At the tool end of a robot, a corrugated hose conduit must turn freely and tilt by 20° in its clamp, or the wrist would wring it. I want a ball round the conduit, in halves, as the conduit can't be threaded through.

- Conduit: 52 mm outside, 48 mm in the grooves, which are 6 mm apart.
- Socket: a hollow sphere of 74.2 mm in a two-part clamp of PA6-GF30, 30 mm wide along the conduit. Its parts are screwed together round the ball.

The conduit pulls with up to 150 N and must not slip through. There is no grease, and fitters will lose loose screws here, so avoid them. One ball per robot, 1,000 robots a year; both halves should come from the same tool.

The socket already encloses the ball, so it can hold the halves shut. They need no screws, and two identical ones make a ball.

A solid ball would have walls of (74 - 51) / 2 = 11.5 mm, which would sink and cool slowly in the mould. I use a 2.5 mm shell instead, 56 mm outside and 44 mm long. Six cross ribs, 3.2 mm thick, and one along the middle rise from it, with a 2 mm flange along each parting edge, and their crests form the 74 mm sphere. That leaves 0.2 mm of play in the socket.

The bore is 51 mm, to squeeze the conduit slightly. Three small ribs reach down to 48 mm in its grooves and take the 150 N. At 20° of tilt the conduit still clears the socket's edge.

I chose acetal (POM) for the halves, as it runs dry and keeps its size. PA6 also runs dry, but it would jam. In ordinary room air it takes up moisture and grows by about 0.6%, the socket's PA6-GF30 only by about 0.2%. Over 74 mm that is 74 x 0.004 = 0.3 mm, and there is only 0.2 mm of play. Acetal grows by 0.1% at most, which is 74 x 0.001 = 0.07 mm, so the ball stays free even in a socket that hasn't grown yet. Walls taper by 1° from the parting face, and the gate lies on the end of the neck, where its mark can't rub.

CAD program (FreeCAD, mm):

```python
"""Ball half."""

import math
import FreeCAD as App
import Part
from FreeCAD import Vector

CONDUIT_D = 52
GRIP_D = 51  # the ball's bore, which squeezes the conduit
CORRUGATION_D, CORRUGATION_PITCH = 48, 6  # three ribs in the bore lie in the conduit's grooves
BALL_D = 74  # in acetal (POM); PA6 would swell by more than the socket's play of 0.2
BALL_W = 44


def drafted_bar(x, width, half, height):
    """A wall across the conduit, which narrows by 1 degree a side from the parting."""
    draft = height * math.tan(math.radians(1))
    bar = Part.makeWedge(
        x - width / 2, 0, -half, -half + draft, x - width / 2 + draft,
        x + width / 2, height, half, half - draft, x + width / 2 - draft,
    )
    return bar.rotated(Vector(0, 0, 0), Vector(1, 0, 0), 90)


def wear_ring_bore():
    ribs = [(d, k * CORRUGATION_PITCH + x) for k in (-1, 0, 1) for d, x in ((GRIP_D, -1.1), (CORRUGATION_D, -0.8), (CORRUGATION_D, 0.8), (GRIP_D, 1.1))]
    profile = [(0, -100), (GRIP_D, -100), *ribs, (GRIP_D, 100), (0, 100), (0, -100)]
    section = Part.Face(Part.makePolygon([Vector(x, 0, -d / 2) for d, x in profile]))
    return section.revolve(Vector(0, 0, 0), Vector(1, 0, 0), 360)


def make_ball_half():
    """The socket keeps the two halves shut on the conduit's corrugations."""
    sleeve = Part.makeCylinder((CONDUIT_D + 4) / 2, 2 * BALL_W, Vector(0, 0, -BALL_W))
    sleeve = sleeve.rotated(Vector(0, 0, 0), Vector(0, 1, 0), 90)
    half = drafted_bar(0, BALL_W, 50, 40).common(sleeve)

    # ribs, whose crests form the ball
    bars = [drafted_bar(x, 3.2, 50, 40) for x in (-17.5, -10.5, -3.5, 3.5, 10.5, 17.5)]
    bars.append(drafted_bar(0, BALL_W - 8, 1.7, 40))
    bars.append(drafted_bar(0, BALL_W - 8, 50, 2))
    ball = Part.makeSphere(BALL_D / 2).rotated(Vector(0, 0, 0), Vector(0, 1, 0), 90)
    ribs = bars[0].multiFuse(bars[1:]).removeSplitter().common(ball)

    return half.fuse(ribs).removeSplitter().cut(wear_ring_bore()).removeSplitter()


result = make_ball_half()
Part.show(result)
```
